- A permanent line on a concrete factory floor, between the rails of a pallet car.
- Length to mark: 2 m, straight, parallel to the rails.
- One end butts against a yellow end piece, 30 mm wide and 5 mm thick, and the line should carry on flush from it.
- People step on it during service, so nothing may stand proud of its top.
- It carries no load beyond feet, and must keep its plain grey look without repainting.
- 40 a year.

Paint on the concrete would wear off, so the line is a metal strip. The end piece settles the section: 30 × 5 mm flat bar is a stock size, so the strip is only sawn to 2,000 mm and drilled.

Three countersunk concrete screws hold it, 900 mm apart, which leaves 100 mm beyond the outer ones. The holes are 7 mm with a 90° countersink of 11.2 mm, so the heads sit level with the top.

The outer screws sit that close to the ends to hold them down on an uneven floor. Two screws 1,100 mm apart would leave 450 mm free at each end. Where the floor dips a few millimetres at the end piece, that length sags only 0.9 mm under its own weight, so its end would stand proud and could trip someone.

S235 is enough for foot traffic. Hot-dip zinc gives the grey colour and protects the underside, which lies on concrete and can't be repainted.

The part in build123d (millimetres):

```python
"""Grey strip."""

from functools import cache
from build123d import *

STRIP_W, STRIP_T = 30, 5
GREY_STRIP_LENGTH = 2000
GREY_STRIP_SCREWS = 3
GREY_STRIP_PITCH = 900  # the outer screws hold the ends down, 100 from each
SUNK_HEAD_D = 11.2  # ISO 10642 M5
ANCHOR_HOLE = {5: 7, 6: 9, 8: 12, 12: 16}
ON = (Align.CENTER, Align.CENTER, Align.MIN)


def floor_strip(length, screws, pitch):
    with BuildPart() as strip:
        Box(STRIP_W, length, STRIP_T, align=ON)
        with Locations((0, 0, STRIP_T)), GridLocations(0, pitch, 1, screws):
            CounterSinkHole(ANCHOR_HOLE[5] / 2, SUNK_HEAD_D / 2, counter_sink_angle=90)
    return strip.part


@cache
def make_grey_strip():
    return floor_strip(GREY_STRIP_LENGTH, GREY_STRIP_SCREWS, GREY_STRIP_PITCH)


result = make_grey_strip()
```
